Hot air and oil leave the compressor for the separator through this line: 1 m³ of free air a minute at 8.6 bar, at 85 °C, with a relief valve set at 11 bar. The oil is mineral.

Both ends go into cutting-ring unions for 22 mm tube. Put the origin at the tube's stop in the first union, with y pointing straight out of it. The second stop is at x 262, y 62, z 205 mm, and its union also faces along y. Each union grips the last 14 mm of tube. A foam-lined wall stands across the way at y 233. Compressor and separator are bolted to one frame, so they shake together. We build 60 a year.

Both unions face the same way and don't move against each other, so a rigid U of steel tube will do; a hose would only add something that ages. I use 22 × 2 mm precision tube in S235, bent cold and zinc plated.

The 18 mm bore keeps the air at about 8.4 m/s. At 11 bar the wall sees only 5 MPa, so its thickness serves bending and the cutting rings.

The legs run straight out to y 178, and the cross run slopes directly from one to the other, 333 mm between corners. That needs only two bends, both of 90° and in one plane. Their radius is 66 mm, three diameters, which the tube takes without folding. The shorter leg keeps 50 mm of straight tube, well over the 14 mm in its union. The outermost point is at y 189, 44 mm from the lining.

The part in build123d (millimetres):

```python
"""Discharge pipe."""

from build123d import *

LENGTH = 3250
WIDTH = 1480
PAD_H = 152
SKIN = 1.27
FOAM = 38
WALL_T = SKIN + FOAM
REAR = Plane((LENGTH, WIDTH, PAD_H), (-1, 0, 0), (0, 1, 0)).location
FLIP = Rot(0, 180, 0)
TRIM_T = 3
UNIT = Pos(2000, 880, PAD_H)
TANK_D = 610
TANK_L = 1346
TANK_Z = 430
HEAD_SKIRT = 25
CROWN_R = 553
KNUCKLE_R = 106
HEAD_DEPTH = HEAD_SKIRT + CROWN_R - ((CROWN_R - KNUCKLE_R) ** 2 - (TANK_D / 2 - KNUCKLE_R) ** 2) ** 0.5
BOSS_D = 34
BOSS_L = 28
BOSS_OUT = 20
CRADLE_RISE = 322
DECK_T = 2.5
DECK = UNIT * Pos(0, 0, TANK_Z + CRADLE_RISE + DECK_T)
MOUNT_H = 40
SUB_T = 4
SUB_Z = MOUNT_H + SUB_T
SUB = DECK * Pos(0, 0, SUB_Z)
MOTOR_X = -214
AXIS_H = 133.35
BELT_CENTRES = 362
AIREND_Y = -34
AIREND_ON_SUB = Pos(MOTOR_X + BELT_CENTRES, AIREND_Y, AXIS_H) * Rot(90, 0, 0)
ROTOR_CENTRES = 60
CASING_L = 155
MIDDLE = ROTOR_CENTRES / 2
GALLERY = (102, -22)
OUTLET = (MIDDLE, -38.5)
OUTLET_END = -96
SEPARATOR_AT = (440, 20)
SEPARATOR_D = 168
SEPARATOR_H = 400
RING_T = 14
LID_T = 16
ELEMENT_T = 3
WET_PORTS_Z = 360
LID_TOP = SEPARATOR_H + RING_T + ELEMENT_T + LID_T
MPV_PORT = 26
MPV_SIDE = 32
MANIFOLD = (170, 80, 66)
HOT_PORT = 55
COOL_PORT = 18
FILTER_AT = -45
MANIFOLD_SHIM = 2
OIL_BOSS_Z = MANIFOLD_SHIM + MANIFOLD[2] / 2
STOP_VALVE_L = 24
COOLER_X = 100
COOLER_Z = 676
CORE_L = 400
TUBE_T = 6
FIN_H = 16
OIL_TUBES = 13
AIR_TUBES = 5
TUBE_PITCH = TUBE_T + FIN_H
HEADER = (44, 82)
HEADER_END = 6
TUBE_SIZES = {"Discharge pipe": (66, 22, 18), "Oil pipe": (30, 12, 9)}  # bend radius, diameter, bore
HOSE_D, HOSE_BORE, HOSE_R, FERRULE, NIPPLE_HEX, TUBE_STOP, OUTLET_X = 20, 12.7, 60, 14, 18, 10, -1110
AIR_PORT = (LENGTH - UNIT.position.X - OUTLET_X, TANK_Z, BOSS_D + 1)
OIL_ELBOW = (-24, 26)
OIL_DRAIN_Y = -270
OIL_OUTLET = (610, -355)
CUT = Mode.SUBTRACT
X = Vector(1, 0, 0)
Y = Vector(0, 1, 0)


def facing(point, way):
    """A place whose z axis points along way."""
    return Plane(point, Y if abs(Vector(way).X) > 0.9 else X, way).location


def pipe(points, radius, d, bore):
    """A tube along straight runs and bends of one radius."""
    with BuildLine() as path:
        FilletPolyline(*points, radius=radius)
    with BuildSketch(Plane(points[0], z_dir=Vector(points[1]) - Vector(points[0]))) as section:
        Circle(d / 2)
        Circle(bore / 2, mode=CUT)
    sweep(section.sketch, path.wire())


def inside(x, y, depth=WALL_T + TRIM_T):
    """A place on the room side of a wall."""
    return Pos(x, y, -depth) * FLIP


def radial(radius, angle, z):
    return Rot(0, 0, angle) * facing((radius, 0, z), X)


TANK_ENDS = [facing((side * (TANK_L / 2 + HEAD_DEPTH + BOSS_OUT), 0, 0), X * side) for side in (-1, 1)]
ELBOW_PORT = facing((OIL_ELBOW[0], 0, OIL_ELBOW[1]), -X)


def make_line(points, radius=HOSE_R, d=HOSE_D, bore=HOSE_BORE):
    """A hose or tube, from its first point."""
    with BuildPart() as part:
        pipe([Vector(p) - Vector(points[0]) for p in points], radius, d, bore)
    return part.part


BALL_VALVE_L = 58
TRAP_L = 80
BULKHEAD_IN = 55
DISCHARGE_PORT, OIL_PORT = Pos(*OUTLET, OUTLET_END) * FLIP, Pos(*GALLERY, CASING_L + 20)
MANIFOLD_AT = Pos(SEPARATOR_AT[0] - HOT_PORT, SEPARATOR_AT[1] - SEPARATOR_D / 2 - BOSS_OUT - NIPPLE_HEX - MANIFOLD[1] / 2)
SEPARATOR_PORTS = {name: radial(SEPARATOR_D / 2 + BOSS_OUT, angle, z) for name, angle, z in
                   (("oil", -90, OIL_BOSS_Z), ("drain", 0, OIL_BOSS_Z), ("glass", -50, 190), ("filler", -50, 245), ("inlet", 90, 300),
                    ("sensor", 60, WET_PORTS_Z), ("safety", 120, WET_PORTS_Z))}
MPV_OUTLET = facing((0, -MPV_SIDE, MPV_PORT), -Y)
MANIFOLD_PORTS = {"in": facing((HOT_PORT, MANIFOLD[1] / 2, MANIFOLD[2] / 2), Y), "hot": Pos(HOT_PORT, 0, MANIFOLD[2]),
                  "cool": Pos(COOL_PORT, 0, MANIFOLD[2]),
                  "filter": Pos(FILTER_AT, 0, MANIFOLD[2]), "out": facing((FILTER_AT, -MANIFOLD[1] / 2, MANIFOLD[2] / 2), -Y)}
HEADERS = {"Oil": (OIL_TUBES, -AIR_TUBES * TUBE_PITCH / 2 - HEADER_END / 4), "Air": (AIR_TUBES, OIL_TUBES * TUBE_PITCH / 2 + HEADER_END / 4)}


def cooler_port(name, side):
    return Pos(COOLER_X + HEADERS[name][1], side * (CORE_L + HEADER[0]) / 2, COOLER_Z - HEADER[1] / 2 - 16) * FLIP


OIL_DRAIN_HOLE = Pos(SEPARATOR_AT[0] + SEPARATOR_D / 2 + BOSS_OUT + OIL_ELBOW[1], OIL_DRAIN_Y)
HOSE_EXIT = ((CORE_L + HEADER[0]) / 2, 512)
TANK = UNIT * Pos(0, 0, TANK_Z)
AIREND = SUB * AIREND_ON_SUB
SEPARATOR = SUB * Pos(*SEPARATOR_AT)
BLOCK = SUB * MANIFOLD_AT * Pos(0, 0, MANIFOLD_SHIM)
LID = SEPARATOR * Pos(0, 0, LID_TOP)
BALL_VALVE, TRAP = TANK * TANK_ENDS[0] * Rot(0, 0, 180), TANK * TANK_ENDS[1] * Pos(0, 0, NIPPLE_HEX)
OIL_COCK = facing((SEPARATOR * SEPARATOR_PORTS["drain"] * ELBOW_PORT).position, -Y)
OIL_SOCKET = TANK * Pos(*OIL_OUTLET, BOSS_L / 2)


def level(place, z):
    """The point over or under a port, z above the deck."""
    return Vector(place.position.X, place.position.Y, DECK.position.Z + z)


def ahead(place, by):
    return (place * Pos(0, 0, by)).position


def hose_routes():
    """name: first port, corners, last port"""
    hot, cool, valve, trap = BLOCK * MANIFOLD_PORTS["hot"], BLOCK * MANIFOLD_PORTS["cool"], LID * MPV_OUTLET, TRAP * Pos(0, 0, TRAP_L)
    oil_in, oil_out, air_in, air_out = (DECK * cooler_port(name, side) for name in HEADERS for side in (-1, 1))
    height, drop = valve.position.Z - DECK.position.Z, ahead(trap, 115)
    beside = drop + Y * HOSE_EXIT[0]
    return {"Hot oil hose": (hot, [level(hot, 455), level(oil_in, 455)], oil_in),
            "Cool oil hose": (cool, [level(cool, 410), level(oil_out, 410)], oil_out),
            "Hot air hose": (valve, [ahead(valve, valve.position.Y - air_in.position.Y), level(air_in, height)], air_in),
            "Cool air hose": (air_out, [level(air_out, HOSE_EXIT[1]), level(Pos(beside), HOSE_EXIT[1]), beside, drop], trap),
            "Oil drain hose": (OIL_COCK * Pos(0, 0, BALL_VALVE_L),
                               [*[level(DECK * OIL_DRAIN_HOLE, z) for z in (SUB_Z + OIL_BOSS_Z, -70)], level(OIL_SOCKET, -180)], OIL_SOCKET),
            "Outlet hose": (BALL_VALVE * Pos(0, 0, BALL_VALVE_L), [TANK.position + X * OUTLET_X], REAR * inside(*AIR_PORT[:2], BULKHEAD_IN))}


def tube_route(a, b, y):
    """Both ends point the same way; the cross run lies at y on the deck."""
    return a, [Vector(end.position.X, DECK.position.Y + y, end.position.Z) for end in (a, b)], b


HOSES = hose_routes()
TUBES = {"Discharge pipe": tube_route(AIREND * DISCHARGE_PORT, SEPARATOR * SEPARATOR_PORTS["inlet"], 250),
         "Oil pipe": tube_route(BLOCK * MANIFOLD_PORTS["out"] * Pos(0, 0, STOP_VALVE_L), AIREND * OIL_PORT, -280)}


def line_points(name):
    (a, between, b), seat = (HOSES[name], FERRULE) if name in HOSES else (TUBES[name], TUBE_STOP)
    return [ahead(a, seat), *between, ahead(b, seat)]


result = make_line(line_points('Discharge pipe'), *TUBE_SIZES['Discharge pipe'])
```
